Two wooden arms of a stirrup have to be tied together through the bar that it hangs by. Please design the tie.

All positions are from the middle of the neck, and the same on both sides. Steel collars with an 8.1 mm bore sit from 25.75 to 34.75 mm. The arms follow to 48.25 mm, with 8.4 mm holes. The washers' outer faces are at 49.55 mm. Stock acorn nuts go on the ends: 5/16-18 UNC, at least 7.9 mm of full thread, in a blind hole 10.4 mm deep. One nut is locked on first, 7.5 mm deep, as a head. The other is tightened to a pull of 1,260 N, and must be able to follow about 0.4 mm of shrinkage in the wood.

Each collar pushes sideways with 500 N, and once with 1,500 N. It gets wet. Quantity: 800 a year.

The collars' bore sets an 8 mm shank. Between the middles of collar and arm the lever is 11.25 mm, so 1,500 N gives 16.9 N·m, or about 340 MPa. I choose cold-drawn 304 stainless bar for its strength and for the wet, and the overload should be proved on a sample.

Length follows from the nuts. The grip is 99.1 mm and the head nut takes 7.5 mm. At 113 mm overall, 6.4 mm is left for the clamping nut. That is 1.5 mm short of its sure thread, which I accept, because the nut can then follow the shrinking wood without binding.

Each end is threaded for 12 mm, so the thread starts inside the arm and the nut never reaches its end. The plain shank between is 83.4 mm long, so both collars bear on smooth steel. Chamfers of 1 mm start the nuts. It is sawn, faced and threaded on the lathe.

The part in FreeCAD (millimetres):

```python
"""Stud, along z. The origin is its own middle, which sits 0.55 mm from the middle of the neck, toward the head nut."""

import FreeCAD as App
import Part
from FreeCAD import Vector

THREAD_D, THREAD_PITCH = 7.94, 25.4 / 18  # 5/16-18 UNC
STUD_D, STUD_L, THREAD_L, STUD_CHAMFER = 8, 113, 12, 1

shank_l = STUD_L - 2 * (THREAD_L + 2 * THREAD_PITCH)
shank = Part.makeCylinder(STUD_D / 2, shank_l, Vector(0, 0, -shank_l / 2))

stud = Part.makeCylinder(THREAD_D / 2, STUD_L, Vector(0, 0, -STUD_L / 2))
rims = [e for e in stud.Edges if isinstance(e.Curve, Part.Circle)]
stud = stud.makeChamfer(STUD_CHAMFER, rims).fuse(shank).removeSplitter()

result = stud
Part.show(result)
```
